An ironing board's iron rest has a place to plug in a mast that holds up the iron's cord. Datum: the seating face on the rest, z up.

- Accept the mast's foot, which needs a 4.5 mm round hole crossed by a slot of 11 by 2.5 mm.
- Fix without screws in a round hole in the rest, 15.5 mm across at its lower end and 15.7 mm at the top, 12 mm deep. Below it the space is 17.6 mm across and 11 mm deep.
- Fill a 24.4 mm hole in the silicone mat round it, whose top is at z = 3. A tray swings over at z = 3.5.
- Stay in place when the cord is tugged and the mast pulled out.
- Stand splashes and a hot iron: it is set down on the mat, and its sole, at about 200 °C, can slide onto the socket.
- 100,000 a year.

The socket has to snap in, then hold, and bear a hot sole, so I mould it in heat-resistant silicone of about 70 Shore A, which gives enough to pass the hole and springs back below it. A hollow spigot, 16 mm across with a wall of about 1.5 mm, is 0.5 mm larger than its hole all the way down. Below it a tapered barb 3 mm long leads in, squeezes through and opens to 16.8 mm under the hole's lower edge, where it resists a pull.

A flange 24 mm across sits on the rest and leaves 0.2 mm all round to the mat. It is 3 mm high, flush with the mat and 0.5 mm under the tray's path. Inside the ring the top is a shallow dome, 3 mm thick at the middle, where the keyhole goes through; the mast's foot is held where there is most material.

The spigot is open below, so its walls stay even and the mould needs no side cores. It parts under the flange. The core is drawn from the bore first, which gives the soft barb room to flex inward and strip out.

The flange is flush with the mat, so a sole that slides over it lies on the socket. TPU would snap in as well, but it softens well below 200 °C; silicone, which the mat is made of too, stands that heat. Dry, it grips the hole, so the spigot is wetted with isopropyl alcohol to go in. Silicone is also softer than most TPU, and how well barb and keyhole hold against a tugged cord is still to be tried.

CAD program (OpenSCAD, mm):

```openscad
// Mast socket, of heat-resistant silicone, about 70 Shore A. A ring round a sunk dome, whose
// keyhole takes the pinched foot of a cord mast while the tray is shut.

$fn = 96;

DRAFT = 1;
REST_Z = 2;
INSERT_T = 2;
RIDGE_H = 1;
SOCKET_D = 24;
SOCKET_DOME = 17;
KEYHOLE_D = 4.5;
KEYHOLE_L = 11;
KEYHOLE_W = 2.5;
SPIGOT_D = 16;
SPIGOT_L = 12;
BARB = 0.4;
BARB_L = 3;
RIB_T = 1.6;
POCKET_Z = REST_Z - INSERT_T - RIDGE_H;

eps = 0.01;
dome_steps = 16;

// What a round with draft gains in radius over its length.
function draft(length) = length * tan(DRAFT / 2);

high = REST_Z - POCKET_Z;
dome_r = (pow(SOCKET_DOME / 2, 2) + pow(high / 2, 2)) / high;
dome_angle = asin(SOCKET_DOME / 2 / dome_r);
bore_r = SPIGOT_D / 2 - RIB_T;

module socket() {
    dome = [
        for (i = [0 : dome_steps])
            let (a = dome_angle * i / dome_steps)
            [dome_r * sin(a), high - dome_r + dome_r * cos(a)]
    ];
    ring = [
        [SOCKET_DOME / 2 + 1, high],
        [SOCKET_D / 2, high],
        [SOCKET_D / 2, 0]
    ];
    spigot = [
        [SPIGOT_D / 2 + draft(SPIGOT_L), 0],
        [SPIGOT_D / 2, -SPIGOT_L]
    ];
    barb = [
        [SPIGOT_D / 2 + BARB, -SPIGOT_L],
        [SPIGOT_D / 2 - 2 * BARB, -SPIGOT_L - BARB_L]
    ];
    bore = [
        [bore_r + draft(SPIGOT_L + BARB_L), -SPIGOT_L - BARB_L],
        [bore_r, 0],
        [0, 0]
    ];

    rotate_extrude()
        polygon(concat(dome, ring, spigot, barb, bore));
}

module keyhole() {
    translate([0, 0, -eps])
        linear_extrude(high + 2 * eps) {
            circle(d = KEYHOLE_D);
            hull()
                for (side = [-1, 1])
                    translate([side * (KEYHOLE_L - KEYHOLE_W) / 2, 0])
                        circle(d = KEYHOLE_W);
        }
}

difference() {
    socket();
    keyhole();
}
```
